- Rigid carrier for two soft scrubbing sleeves: one half of a pool robot's brush.
- Datum: brush axis, robot's middle plane x = 0; mm. The other half starts at the same plane.
- It turns on a 6 mm stainless axle that runs right through.
- Drive comes from outboard: a hexagon 11 across flats from x 116 to 131.9, where a round hub 15.5 across begins.
- Sleeves: two, each 63.5 long, pushed on from opposite ends. Their bores are 39 relaxed at the wide end, narrowing 0.6 degrees per side, with four key slots 3.6 wide that reach radius 21.5.
- Sleeves must not creep along or slip round.
- 0.3 N m normally, 1.1 N m when jammed, at 150 rpm.
- Chlorinated water must drain out. 60,000 a year.

Two sleeves from opposite ends need a stop between them, and that stop becomes the backbone of the part. A collar 48 across and 3 wide sits at mid-length, with a web inside it that runs on the axle in a 6.2 hole.

From the collar a tube runs each way, 40 across and narrowing by 0.6 degrees. This stretches the sleeves by 1 in diameter and lets both halves of the mould draw off from the collar. Four keys per tube, 3.4 wide and 1.4 high at the collar, take the torque: even 1.1 N m is only 51 N at their radius.

The outboard half has an inner hub with a hexagon socket 11.25 across flats and 16.5 deep. Four ribs join it to the outer tube. So the core is carried by the web and by the drive's hexagon, far apart. The outboard tube is open at its end and drains. Behind a full web the inboard tube and the hub would not: the tube holds about 60 ml and faces the other half across a gap of 0.6, which end play can shut; the drive's hexagon plugs the hub, and about 2.6 ml of water would stay round the axle, behind gaps of about 0.1. So the web is cut away between the ribs from radius 4.7 to 17, which leaves a ring round the axle and four spokes 4 wide in line with the ribs. The same openings run on 6 deep into the hub's wall. Both rooms drain through them into the outboard tube; the rooms' draft falls away from the web, and holds back about 0.4 ml at most. The inboard half of the mould forms the openings as it draws off. Polypropylene suits the low stress and the chlorine, and is cheap.

The model, in OpenSCAD:

```openscad
// Brush core. Its z is the brief's x: along the brush axis, outward from the robot's middle plane.

$fn = 96;
eps = 0.01;

FINE = 0.6;
AXLE_D = 6;
CORE_D = 40;
CORE_IN = 0.3;
CORE_OUT = 131.7;
CORE_COLLAR_D = 48;
CORE_COLLAR_W = 3;
CORE_KEYS = 4;
HEX_AF = 11;
HEX_L = 16;
// radii of the web's openings, their depth in the hub's wall, and what stands between them
DRAIN_IN = 4.7;
DRAIN_OUT = 17;
DRAIN_NOTCH = 6;
SPOKE_W = 4;

CORE_MID = (CORE_IN + CORE_OUT) / 2;
WEB_IN = CORE_MID - CORE_COLLAR_W / 2;
WEB_OUT = CORE_MID + CORE_COLLAR_W / 2;

// Extrudes a centred outline of the given size from height wide to height narrow, leaning in by the draft.
// Its wide end runs on by eps, into the root or out of the mouth.
module drafted(size, wide, narrow, draft = FINE) {
    way = sign(narrow - wide);
    lean = abs(narrow - wide) * tan(draft);
    extra = eps * tan(draft);
    translate([0, 0, wide - way * eps])
        mirror([0, 0, way < 0 ? 1 : 0])
            linear_extrude(height = abs(narrow - wide) + eps, slices = 1,
                           scale = [for (s = size) (s - 2 * lean) / (s + 2 * extra)])
                scale([for (s = size) (s + 2 * extra) / s])
                    children();
}

module drafted_oblong(x0, x1, width, wide, narrow) {
    size = [x1 - x0, width];
    translate([(x0 + x1) / 2, 0, 0])
        drafted(size, wide, narrow)
            square(size, center = true);
}

// Revolves a section of [radius, height] points about z.
module turned(points) {
    rotate_extrude() polygon(points);
}

// A round boss that is d across at its tip and grows toward its root.
module peg(d, tip, root, draft = FINE) {
    turned([[0, tip], [d / 2, tip], [d / 2 + abs(root - tip) * tan(draft), root], [0, root]]);
}

module pocket(d, floor_z, mouth) {
    peg(d, floor_z, mouth + sign(mouth - floor_z) * eps);
}

// A hole up from z0, with a chamfer at z1.
module bore(d, z0, z1, chamfer) {
    turned([[0, z0 - eps], [d / 2, z0 - eps], [d / 2, z1 - chamfer],
            [d / 2 + chamfer, z1], [d / 2 + chamfer, z1 + eps], [0, z1 + eps]]);
}

module hexagon(across) {
    circle(r = across / sqrt(3), $fn = 6);
}

module around(start = 0) {
    for (k = [0 : CORE_KEYS - 1])
        rotate([0, 0, start + k * 360 / CORE_KEYS]) children();
}

// openings between the ribs, through the web and on into the hub's wall; they narrow outward, for the inboard half of the mould
module drains() {
    low = WEB_IN;
    high = WEB_OUT + DRAIN_NOTCH;
    lean = (high - low) * tan(FINE);
    difference() {
        turned([[DRAIN_IN, low - eps], [DRAIN_OUT, low - eps], [DRAIN_OUT, low],
                [DRAIN_OUT - lean, high], [DRAIN_IN + lean, high], [DRAIN_IN, low]]);
        around(45)
            drafted_oblong(AXLE_D / 2, CORE_D / 2, SPOKE_W + 2 * lean, high, low - 2 * eps);
    }
}

// The tube with its collar, keys and web.
module shell() {
    lean = (CORE_OUT - WEB_OUT) * tan(FINE);
    difference() {
        union() {
            turned([[0, CORE_IN], [CORE_D / 2 - lean, CORE_IN], [CORE_D / 2, WEB_IN],
                    [CORE_COLLAR_D / 2, WEB_IN], [CORE_COLLAR_D / 2, WEB_OUT],
                    [CORE_D / 2, WEB_OUT], [CORE_D / 2 - lean, CORE_OUT], [0, CORE_OUT]]);
            around() {
                drafted_oblong(CORE_D / 2 - 2, CORE_D / 2 + 1.4, 3.4, WEB_IN, CORE_IN);
                drafted_oblong(CORE_D / 2 - 2, CORE_D / 2 + 1.4, 3.4, WEB_OUT, CORE_OUT);
            }
        }
        pocket(CORE_D - 5.6, WEB_IN, CORE_IN);
        pocket(CORE_D - 5.6, WEB_OUT, CORE_OUT);
    }
}

module core() {
    difference() {
        union() {
            shell();
            // hub and its ribs
            peg(HEX_AF + 4.6, CORE_OUT, WEB_OUT - eps);
            around(45)
                drafted_oblong(HEX_AF / 2 + 1, CORE_D / 2 - 1.5, 2.4, WEB_OUT, CORE_OUT - 8);
        }
        peg(HEX_AF + 0.1, CORE_OUT, WEB_OUT, -FINE);
        drafted([HEX_AF + 0.25, HEX_AF + 0.25], CORE_OUT, CORE_OUT - HEX_L - 0.5)
            hexagon(HEX_AF + 0.25);
        bore(AXLE_D + 0.2, WEB_IN, WEB_OUT, 0.5);
        drains();
    }
}

core();
```
